This flange carries a gear's output torque into the next link: 281 N·m steady, 433 at peak.

Zero is the gear's output face; plus points away from the gear. That face has a 52 mm pilot, 2 mm high, and twelve M5 threads on a 72 mm circle. The gear's fixed body, 115 mm across, lies behind it, and the fixed housing's end is at -8.5 mm.

The link's lip has a 145 H7 bore, is 6.75 mm thick and ends at -6.5 mm. Twelve countersunk M5 × 16 screws come in radially at +1.5 mm, first at 15°, with a 4 mm dowel at 0°. They must draw the lip tight.

A tube of 20.04 mm, with an 18 mm bore for wires, is pressed into the centre from the gear's side and must run true. A wire clip needs an M4 thread 52 mm out and 10.5 mm to the side. 1,000 a year.

The radial screws pull hard on short threads, so I use 7075-T6. About 9.4 mm of each M5 is engaged, nearly two diameters.

It is turned as a shallow cup. A 9 mm floor bolts to the gear: at 8 kN a screw, twelve M5 hold 12 × 8,000 × 0.15 × 0.036 = 518 N·m by friction, above the peak. The cup's 116 mm bore clears the gear's body by 0.5 mm.

The outside is 144.99 mm to h6. So small a play lets the screws close the lip onto it. A 151 mm collar stops the lip's end, and the cup's edge stays 0.5 mm off the fixed housing.

A 28 mm hub gives the tube a seat 14 mm deep, 20 H6, so that it stands straight. A 1 mm ledge stops it, with a rounded 18 mm mouth that doesn't chafe the moving wires. Anodising comes last.

The model, in FreeCAD:

```python
"""Shoulder output flange. The gear's output face lies at z = -98.5 and z points toward the gear, so a height in the brief is -98.5 - z."""

import math
import FreeCAD as App
import Part
from FreeCAD import Vector

PITCH = {5: 0.8}
CLEARANCE = {5: 5.5}
SUNK_BELOW = 0.2  # countersunk heads lie this far under a round face
FLANGE_PLAY = 0.01  # the least of an output flange in its link's lip, as H7/g6: the radial screws must draw the lip tight onto it
LEAD_IN = 0.5
EDGE = 0.3
WIRE_EDGE = 0.8  # radius of the mouths that moving wires pass
SEAM = 2
GEAR_PILOT = 2  # how far it stands out of a gear's output
CLIP_R, CLIP_THREAD = 52, 4
CLIP_HX = 10.5  # from the cable's axis to the screw

# Tube
tube_d, tube_bore, tube_seat = 20, 18, 14

# Shell
end, band, lip_d = -90, 18, 158.5

# Gear
gear_flange_t, gear_thread, gear_body, gear_nose, gear_shaft = 11, 5, 115, 25, 44
out_pcd, out_count, out_thread = 72, 12, 5

# Flange
flange_d, collar, floor = 145, 151, 9
count, thread, screw = 12, 5, 16
dowel_d, dowel_l = 4, 12

lip_z, band_z = end - SEAM, end - band
screw_z = (lip_z + band_z) / 2
gear_z = end + LEAD_IN + gear_thread + gear_flange_t
output_z = gear_z - gear_nose
floor_z = output_z - floor
recess_z = output_z - GEAR_PILOT - 0.3
mouth_z = recess_z - tube_seat - 1


def rounded(radius):
    """Marks a corner of a profile as a radius; a plain number there is a chamfer."""
    return -radius


def half_section(profile):
    """The face of a turned shape, from square corners (diameter, z) or (diameter, z, chamfer)."""
    points = [Vector(d / 2, 0, z) for d, z, *_ in profile]
    sizes = [corner[2] if len(corner) == 3 else 0 for corner in profile]
    ends = []
    for k, (point, size) in enumerate(zip(points, sizes)):
        back = (points[k - 1] - point).normalize()
        ahead = (points[(k + 1) % len(points)] - point).normalize()
        ends.append((point + back * abs(size), point + ahead * abs(size)))

    edges = []
    for k, (start, stop) in enumerate(ends):
        edges.append(Part.makeLine(ends[k - 1][1], start))
        if sizes[k] > 0:
            edges.append(Part.makeLine(start, stop))
        elif sizes[k] < 0:
            centre = start + stop - points[k]
            middle = centre + (points[k] - centre).normalize() * -sizes[k]
            edges.append(Part.Arc(start, middle, stop).toShape())
    return Part.Face(Part.Wire(edges))


def spaced(count):
    """Even angles, which straddle +x."""
    return [180 / count + k * 360 / count for k in range(count)]


def around(d, angle, z):
    a = math.radians(angle)
    return Vector(d / 2 * math.cos(a), d / 2 * math.sin(a), z)


def on_face(pcd, angles, z):
    return [(around(pcd, a, z), Vector(0, 0, -1)) for a in angles]


def on_round(d, angles, z):
    return [(around(d, a, z), around(2, a, 0)) for a in angles]


def holes(places, d, depth):
    """A pattern of holes. Each place is a hole's mouth and the direction that points out."""
    above = 0.2
    return [Part.makeCylinder(d / 2, depth + above, mouth + out * above, out * -1) for mouth, out in places]


top, hub_d = end - LEAD_IN, tube_d + 8
output_flange_profile = [
    (tube_bore, mouth_z, rounded(WIRE_EDGE)),
    (hub_d, mouth_z, LEAD_IN),
    (hub_d, floor_z),
    (flange_d - FLANGE_PLAY, floor_z, LEAD_IN),
    (flange_d - FLANGE_PLAY, lip_z),
    (collar, lip_z, EDGE),
    (collar, top),
    (gear_body + 1, top, LEAD_IN),
    (gear_body + 1, output_z),
    (gear_shaft + 8, output_z, EDGE),
    (gear_shaft + 8, recess_z),
    (tube_d, recess_z, EDGE),
    (tube_d, mouth_z + 1),
    (tube_bore, mouth_z + 1),
]

# How deep the clocking pin sits in the flange; it ends half a millimetre inside the lip.
dowel_depth = dowel_l - (lip_d - flange_d) / 2 + 0.5

side = on_round(flange_d - FLANGE_PLAY, spaced(count), screw_z)
depth = screw + SUNK_BELOW - (lip_d - flange_d) / 2 + 1.6 * PITCH[thread]
dowel = on_round(flange_d - FLANGE_PLAY, [0], screw_z)
clip = [(Vector(CLIP_R, CLIP_HX, floor_z), Vector(0, 0, -1))]

cutters = holes(on_face(out_pcd, spaced(out_count), floor_z), CLEARANCE[out_thread], floor + 1)
cutters += holes(side, thread, depth)
cutters += holes(side, thread - PITCH[thread], depth + 1.6 * PITCH[thread])
cutters += holes(dowel, dowel_d, dowel_depth)
cutters += holes(dowel, dowel_d - 0.2, dowel_depth + 0.6)
cutters += holes(clip, CLIP_THREAD, floor + 1)

flange = half_section(output_flange_profile).revolve(Vector(0, 0, 0), Vector(0, 0, 1), 360)
flange = flange.cut(cutters)

result = flange
Part.show(result)
```
